A 17 mm cable bundle climbs the right side of a robot's lower arm and needs a cover against cutting spatter and knocks. The arm swings at 150°/s, so weight counts. We build 400 a year.

Take heights from the shoulder axis up the arm, x ahead of the line through the shoulder and elbow axes, and depth outward from the arm's middle plane. The arm offers two machined bosses at depth 58, with M6 threads at x 12, heights 292 and 540. The bundle comes in from below at x −22, depth 89. It is clipped inside at height 575, where the clip stands out to depth 122, and leaves upward past the elbow (height 705) at depth 114. Above height 600 the upper arm's flank swings past, out to depth 103. The screws must be reachable from outside. Stay within depth 155.

Spatter rules out a thin plastic cover, and iron would weigh almost three times as much on a moving arm. A356 aluminium, sand cast with 4 mm walls, is light and takes knocks.

The hood is a long shell with round ends, 96 mm wide at its rim. Its crown lies at depth 140, so 14 mm remain over the clip. All walls have 2° of draft, and the crown's edge is rounded to 22 mm so that outside hoses slide off.

The rim is milled flat at depth 58. From height 590 upward it is cut back to depth 106, which leaves 3 mm to the swinging upper arm. Above 650 a further cut to depth 129 lets the bundle out. At the lower end a notch 38 mm wide lets it in.

At each boss the side wall steps inward and leaves a 5 mm lug, so an M6 screw goes in straight from outside.

The part in build123d (millimetres):

```python
"""Cable hood. x is the brief's x and z its height; depth runs toward -Y, so depth 58 is y = -58."""

from functools import cache
from math import acos, atan2, cos, degrees, hypot, radians, sin, tan
from typing import NamedTuple
from build123d import *

class Cut(NamedTuple):
    """A machined feature that opens toward a side, at a level on that axis. Spots are (x, y), (x, z) or (y, z)."""
    kind: str  # face, pocket, bore, seat, drill, spotface, ream, tap
    side: str
    level: float
    spots: list = [(0, 0)]
    d: float = 0
    depth: float = 0
    over: float = 0  # metal that stands above the level
    cored: float = 0  # the hole that is there before
    island: float = 0  # the boss that is left in the middle
    through: bool = False
    pitch: float = 0

    @property
    def floor(self):
        return self.level - self.depth * sum(SIDES[self.side])


SIDES = {"+X": (1, 0, 0), "-X": (-1, 0, 0), "+Y": (0, 1, 0), "-Y": (0, -1, 0), "+Z": (0, 0, 1), "-Z": (0, 0, -1)}
COARSE = {3: 0.5, 4: 0.7, 5: 0.8, 6: 1, 8: 1.25, 10: 1.5, 12: 1.75}


def polar(radius, angle, about=(0, 0)):
    return about[0] + radius * cos(radians(angle)), about[1] + radius * sin(radians(angle))


def oblong(u0, u1, v0, v1, r):
    """A rounded rectangle, as the four circles in its corners."""
    return [(u1 - r, v0 + r, r), (u1 - r, v1 - r, r), (u0 + r, v1 - r, r), (u0 + r, v0 + r, r)]


def inset(circles, by):
    return [(u, v, r - by) for u, v, r in circles]


def point(side, level, u=0, v=0):
    return {"X": (level, u, v), "Y": (u, level, v), "Z": (u, v, level)}[side[1]]


def spot(side, level=0, u=0, v=0):
    """A place whose z points toward that side."""
    return Plane(point(side, level, u, v), (0, 1, 0) if side[1] == "X" else (1, 0, 0), SIDES[side]).location


LOWER_LENGTH = 705
DRAFT, STOCK, LEAD_IN = 2, 3, 0.5
ARM_HALF = 58
HOOD_SCREWS = [(12, 292), (12, 540)]
HOOD, HOOD_CROWN, HOOD_WALL, HOOD_LUG = [(-16, 296, 48), (-16, LOWER_LENGTH, 48)], -140, 4, 5
HOOD_CUTS = {
    "rim": Cut("face", "+Y", -ARM_HALF, over=STOCK),
    "ear relief": Cut("pocket", "+Y", -ARM_HALF, oblong(-80, 48, 590, 770, 11), depth=48),
    "cable outlet": Cut("pocket", "+Y", -106, oblong(-80, 48, 650, 770, 11), depth=23),
    "cable inlet": Cut("pocket", "+Y", -ARM_HALF, oblong(-44, -6, 236, 274, 11), depth=48),
    "screw seats": Cut("spotface", "-Y", -ARM_HALF - HOOD_LUG, HOOD_SCREWS, 12, over=STOCK),
    "screws": Cut("drill", "+Y", -ARM_HALF, HOOD_SCREWS, 6.6, HOOD_LUG + 3),
}


def tangents(circles):
    """For each circle of an outline (anticlockwise), the angles in degrees at which the outline meets and leaves it."""
    leave = [degrees(atan2(b[1] - a[1], b[0] - a[0]) - acos((a[2] - b[2]) / hypot(b[0] - a[0], b[1] - a[1]))) for a, b in zip(circles, [*circles[1:], circles[0]])]
    return [(leave[k - 1], leave[k - 1] + (leave[k] - leave[k - 1]) % 360) for k in range(len(circles))]


def outline(circles, side="+Z", level=0):
    """The sketch that a string drawn round these circles encloses."""
    with BuildSketch() as sketch:
        if len(circles) == 1:
            with Locations(circles[0][:2]):
                Circle(circles[0][2])
        else:
            arcs = [[polar(r, angle, (u, v)) for angle in (a, (a + b) / 2, b)] for (u, v, r), (a, b) in zip(circles, tangents(circles))]
            with BuildLine():
                for k, arc in enumerate(arcs):
                    Line(arcs[k - 1][2], arc[0])
                    ThreePointArc(*arc)
            make_face()
    return Pos(point(side, level)) * ({"X": Plane.YZ, "Y": Plane.XZ, "Z": Plane.XY}[side[1]] * sketch.face())


def pad(circles, side, start, end, radius=0, draft=DRAFT):
    """A drafted pad that rises toward a side, with a rounded top edge."""
    face = outline(circles, side, start)
    with BuildPart() as part:
        extrude(face if face.normal_at().dot(Vector(SIDES[side])) > 0 else -face, abs(end - start))
        axis = Axis((0, 0, 0), SIDES[side])
        walls = [f for f in part.faces() if abs(f.normal_at().dot(axis.direction)) < 0.5]
        if draft:
            add(part.solid().draft(walls, Plane(point(side, start), z_dir=SIDES[side]), draft), mode=Mode.REPLACE)
        if radius:
            fillet(part.faces().sort_by(axis)[-1].edges(), radius)
    return part.part


def section(corners):
    """A half section through z, from (radius, z) corners; a third number rounds that corner."""
    with BuildSketch() as sketch:
        Polygon(*[c[:2] for c in corners], align=None)
        for r, z, radius in (c for c in corners if len(c) == 3):
            fillet(sketch.vertices().sort_by_distance((r, z, 0))[0], radius)
    return Plane.XZ * sketch.face()


def pilot_hole(cut):
    """Diameter and depth of the drilled hole of a feature."""
    if cut.kind == "tap":
        pitch = cut.pitch or COARSE[cut.d]
        return round(cut.d - pitch + 0.01, 1), cut.depth + 3 * pitch
    return (round(cut.d - 0.2, 1), cut.depth + 2) if cut.kind == "ream" else (cut.d, cut.depth)


def machine(cuts):
    """Takes the faces, pockets, seats and holes of a list from the part that is being built."""
    holes = []
    for cut in cuts.values():
        way, r, top = SIDES[cut.side], cut.d / 2, cut.over
        if cut.kind in ("face", "pocket"):
            circles = cut.spots if cut.kind == "pocket" else [(0, 0, 1500)]
            extrude(outline(circles, cut.side, cut.floor), cut.depth + top + (cut.kind == "face"), dir=way, mode=Mode.SUBTRACT)
            continue
        if cut.island:
            boss = cut.island / 2
            corners = [(boss, -cut.depth), (r, -cut.depth), (r, 0), (boss - LEAD_IN, 0), (boss, -LEAD_IN)]
        elif cut.kind == "seat" and not top:
            corners = [(0, -cut.depth), (r, -cut.depth), (r, -LEAD_IN), (r + LEAD_IN, 0), (0, 0)]
        elif cut.kind in ("seat", "bore", "spotface") or cut.through:
            corners = [(0, -cut.depth), (r, -cut.depth), (r, top), (0, top)]
        else:
            d, depth = pilot_hole(cut)
            neck = [(d / 2, -depth), (d / 2, -cut.depth)] if cut.kind != "drill" else []
            corners = [(0, -depth - d / 2 * tan(radians(20))), *neck, (r, -cut.depth), (r, top), (0, top)]
        hole = Solid.revolve(section(corners), 360, Axis.Z)
        holes += [spot(cut.side, cut.level, *s) * hole for s in cut.spots]
    if holes:
        add(holes, mode=Mode.SUBTRACT)


@cache
def cable_hood_outside():
    with BuildPart() as part:
        add(pad(HOOD, "-Y", STOCK - ARM_HALF, HOOD_CROWN, 22))
        for x, z in HOOD_SCREWS:
            add(pad([(x, z, 7), (x + 24, z, 12)], "-Y", -ARM_HALF - HOOD_LUG - 2, HOOD_CROWN - 1, draft=-DRAFT), mode=Mode.SUBTRACT)
    return part.part


@cache
def cable_hood_room():
    with BuildPart() as part:
        add(pad(inset(HOOD, HOOD_WALL), "-Y", STOCK - ARM_HALF, HOOD_CROWN + HOOD_WALL, 22 - HOOD_WALL))
        for x, z in HOOD_SCREWS:
            add(pad([(x, z, 7 + HOOD_WALL), (x + 24, z, 12 + HOOD_WALL)], "-Y", STOCK - ARM_HALF, HOOD_CROWN, draft=-DRAFT), mode=Mode.SUBTRACT)
    return part.part


with BuildPart() as part:
    add(cable_hood_outside())
    add(cable_hood_room(), mode=Mode.SUBTRACT)
    machine(HOOD_CUTS)

result = part.part
```
